A wheel rolls along a pallet's side and guides a vehicle round it. This part is the wheel's upright axle, and also sets its height by hand.

- Datum: the floor, with the wheel in its normal place.
- Wheel: two bearings of 17 mm bore, 70 mm over their inner rings, from 60 to 130 mm up. It takes an M12 lock nut and washer below.
- Holder: a sleeve with 20.25 mm bore, from 271 to 321 mm up, with a side clamp screw.
- The wheel's tyre runs 35 mm off the floor. Loosened, it must drop no nearer than 10 mm; it should rise at least 120 mm.
- A knob with an M8 x 12 stud goes on top.
- Side load at mid-tyre, 85 mm up: 195 N steady; allow 400 N for knocks.
- 300 a year, indoors.

Bending decides the diameter. With the wheel at its lowest, mid-tyre is 211 mm below the sleeve, so 400 N gives 84 N m. On 20 mm that is about 107 MPa, which bright free-cutting steel carries. It turns quickly and fits the sleeve as it is.

Below 130 mm the rod steps down to a 17 mm seat. The shoulder backs the bearings from above, and the seat ends 0.5 mm short of the 70 mm stack, so the M12 nut, which carries the wheel, clamps the rings and not the rod.

A circlip groove at 346 mm stops the drop after 25 mm, with the tyre 10 mm off the floor. Upward, the bearings meet the sleeve after 141 mm. The groove lies above the sleeve, clear of the bending. The top, at 392 mm, is tapped M8, 16 mm deep, for the knob. Blackening keeps the sliding surface true to size.

CAD program (CadQuery, mm):

```python
"""Feeler rod."""

import cadquery as cq

PITCH = {3: 0.5, 4: 0.7, 5: 0.8, 6: 1, 8: 1.25, 10: 1.5, 12: 1.75, 16: 2}
HEAD_Z = 236
ARM_TUBE = (50, 30, 3)
ARM_Z = HEAD_Z + ARM_TUBE[2] - ARM_TUBE[1] / 2
ARM_RISE = 72
CLAMP_Z = ARM_Z + ARM_RISE
BOSS_Z = (CLAMP_Z - 25, CLAMP_Z + 25)
FEELER_W = 100
FEELER_Z = 35
FEELER_HUB = 70
ROD_D, ROD_TOP = 20, 392
ROD_CLIP_Z = BOSS_Z[1] + FEELER_Z - 10  # a circlip here keeps the loosened wheel 10 off the floor
ROD_SEAT_Z = FEELER_Z + FEELER_W - 5


def turn(profile):
    """A body of revolution about z, from (radius, z)."""
    return cq.Workplane("XZ").polyline(profile).close().revolve(360, (0, 0), (0, 1))


def tap(z, way, d, depth):
    """A blind tapped hole along z: the thread at its major diameter, and the core drilled three pitches deeper."""
    core, deep = (d - PITCH[d]) / 2, depth + 3 * PITCH[d]
    return turn([(0, z), (d / 2, z), (d / 2, z + way * depth), (core, z + way * depth), (core, z + way * deep), (0, z + way * (deep + 0.6 * core))])


ROD_NUT_Z = ROD_SEAT_Z - FEELER_HUB


def make_feeler_rod():
    r, low, tip = ROD_D / 2, ROD_NUT_Z + 0.5, ROD_NUT_Z - 19
    rod = turn([(0, tip), (4.8, tip), (6, tip + 1.2), (6, low - 3), (4.8, low - 3), (4.8, low), (8, low), (8.49, low + 0.5), (8.49, ROD_SEAT_Z), (r, ROD_SEAT_Z),  # M12, seat 17 g6
                (r, ROD_CLIP_Z), (9.5, ROD_CLIP_Z), (9.5, ROD_CLIP_Z + 1.3), (r, ROD_CLIP_Z + 1.3), (r, ROD_TOP - 1), (r - 1, ROD_TOP), (0, ROD_TOP)])  # DIN 471 groove
    return rod.cut(tap(ROD_TOP, -1, 8, 16))


result = make_feeler_rod()
```
